The starter grip of a generator rests in a pocket of the plastic control panel. This part lines the pocket, covers its edge and makes it easy to find. The datum is the middle of the pocket's floor.

- Pocket: 76 mm wide and 90 mm high at the mouth, corners 15 mm, 25 mm deep, walls sloping 2 degrees.
- A flat border surrounds the mouth; the part may cover 90 x 106 mm of it, with rounded corners.
- In the middle of the floor a 16 mm eye for the rope stands 2 mm high and must stay free.
- Two M5 pan-head screws, 33 mm above and below the middle, with nuts behind the panel.
- The grip is up to 69 mm high and 19 mm wide and leans 7 degrees. Gloved fingers must get behind it from both sides.
- Knocks from the returning grip; sun and rain.
- 40,000 a year.

Sun and a bright colour that must last lead me to ASA, injection moulded in yellow.

The part is a frame with a floor. Its walls follow the pocket's 2 degree slope with about 0.4 mm of play all round, and that slope also lets it leave the mould. They are 2.4 mm thick, so the opening stays 70 mm wide. With the 19 mm grip in the middle, some 25 mm remain beside its centre for fingers, and about 22 mm at its leaning ends.

A rim of 87 x 102 mm, 3 mm thick, lies on the border and hides the gap. Its edge slopes inward at 25 degrees, so nothing catches on it.

The floor is 2.5 mm thick, with a 68 x 49 mm window that clears the rope's eye. What remains is a band above and one below, each with a 5.5 mm screw hole. The bands are about 17 mm high, enough for the 9.5 mm screw heads.

CAD program (OpenSCAD, mm):

```openscad
// Grip trim.

$fn = 96;

RIM_H = 11;
POCKET = [76, 90];
POCKET_Z = -14;
TRIM_SCREWS = 66;

w = POCKET[0];
h = POCKET[1];
deep = RIM_H - POCKET_Z;
eps = 0.01;

// rounded block on z = 0, its walls leaning inwards by taper degrees
module rounded(w, h, r, height, taper = 0) {
    hull()
        for (x = [-1, 1], y = [-1, 1])
            translate([x * (w / 2 - r), y * (h / 2 - r), 0])
                cylinder(h = height, r1 = r, r2 = r - height * tan(taper));
}

module downward(z) {
    translate([0, 0, z])
        mirror([0, 0, 1])
            children();
}

module flange() {
    translate([0, 0, deep])
        rounded(w + 11, h + 12, 20, 3, taper = 25);
}

module plug() {
    downward(deep)
        rounded(w - 0.8, h - 0.8, 14.6, deep, taper = 2);
}

module cavity() {
    downward(deep + 3 + eps)
        rounded(w - 5.4, h - 5.4, 12.3, deep + 3 - 2.5 + eps, taper = 2);
}

// leaves a band above and below the rope
module window() {
    translate([0, 0, -eps])
        rounded(w - 8, TRIM_SCREWS - 17, 1, 2.5 + 2 * eps);
}

module screws() {
    for (y = [-TRIM_SCREWS / 2, TRIM_SCREWS / 2])
        translate([0, y, -eps])
            cylinder(h = 2.5 + 2 * eps, d = 5.5);
}

difference() {
    union() {
        flange();
        plug();
    }
    cavity();
    window();
    screws();
}
```
